The worktop of a kitchen cart rests at one end on a frame of two posts, and this rail joins them at the top and holds the worktop down; 3,000 a year are needed. The posts are 22 mm thick and 35 mm deep, their facing sides are 360 mm apart with central mortises 9.2 mm wide and 10 mm deep, and a 4 x 60 mm screw comes through each, 15 mm below the frame's top. Above lies a batten 35 mm wide and 22 mm thick, its ends held in battens that stand on the posts, under 9 mm plywood, with pilot holes for 4 mm screws at 90 mm to each side of the rail's middle that allow 25 mm of depth in all, and up to 1,000 N may stand over the middle of the rail.

Bending decides the section. Spruce of 22 x 35 mm on edge sees 1,000 x 360 / 4 / (22 x 35² / 6) = 20 N/mm², below the 24 N/mm² of C24 structural timber. The same strip laid flat would see 32 N/mm². But 24 N/mm² is a breaking strength that one piece in twenty may miss, and 24 / 20 leaves the rail alone a factor of only 1.2. The batten makes up for it: it bends with the rail and takes 35 x 22³ / (35 x 22³ + 22 x 35³) = 28% of the load, so the rail sees 14 N/mm², a factor of 1.7.

The 35 mm height also suits the fixing. A 4 x 60 mm screw from below leaves 25 mm above the rail: it passes through the batten and enters the plywood by 3 mm. The two holes are countersunk in the underside.

At each end a tenon 9 mm thick, 10 mm long and the full height of the rail fits the mortise, and a 2.6 mm pilot hole takes the post's screw. The overall length is 380 mm. The rail is sawn, tenoned and bored, with its long edges eased by 1.5 mm.

The model, in FreeCAD:

```python
"""End top rail, about its own middle: X runs from post to post, and +Y is up."""

import FreeCAD as App
import Part
from FreeCAD import Vector

FRAME_W, POST_T, EASE = 35, 22, 1.5  # 22 x 35 in the body; eased edges
GROOVE_D, PLAY = 10, 0.5  # grooves and stub tenons; play
BOARD_T = 9
BODY_D = 430
SPAN = BODY_D - 2 * FRAME_W  # between front and rear posts
RAIL_L = SPAN + 2 * GROOVE_D
SCREW_D, SCREW_L = 4, 60
PILOT, CLEARANCE = 2.6, 4.5
RAIL_INSET = 15

# Planed stock about the origin, with its grain along X
result = Part.makeBox(
    RAIL_L, FRAME_W, POST_T, Vector(-RAIL_L / 2, -FRAME_W / 2, -POST_T / 2)
)
result = result.makeFillet(EASE, [e for e in result.Edges if e.Length > FRAME_W + 1])

# A stub tenon at each end
shoulders = [
    Part.makeBox(GROOVE_D, 2 * FRAME_W, POST_T, Vector(x, -FRAME_W, z))
    for x in (-RAIL_L / 2, RAIL_L / 2 - GROOVE_D)
    for z in (-BOARD_T / 2 - POST_T, BOARD_T / 2)
]
result = result.cut(shoulders)

# Pilot holes for the screws that come through the posts
pilot = Part.makeCylinder(
    PILOT / 2,
    SCREW_L + PLAY - (FRAME_W - GROOVE_D),
    Vector(-RAIL_L / 2, FRAME_W / 2 - RAIL_INSET, 0),
    Vector(1, 0, 0),
)
result = result.cut([pilot, pilot.mirror(Vector(0, 0, 0), Vector(1, 0, 0))])

# Countersunk holes for the screws that go up into the top
for x in (-SPAN / 4, SPAN / 4):
    start, up = Vector(x, -FRAME_W / 2, 0), Vector(0, 1, 0)
    hole = Part.makeCylinder(CLEARANCE / 2, FRAME_W, start, up)
    sink = Part.makeCone(SCREW_D, 0, SCREW_D, start, up)  # 90 degrees
    result = result.cut([hole, sink])

Part.show(result)
```
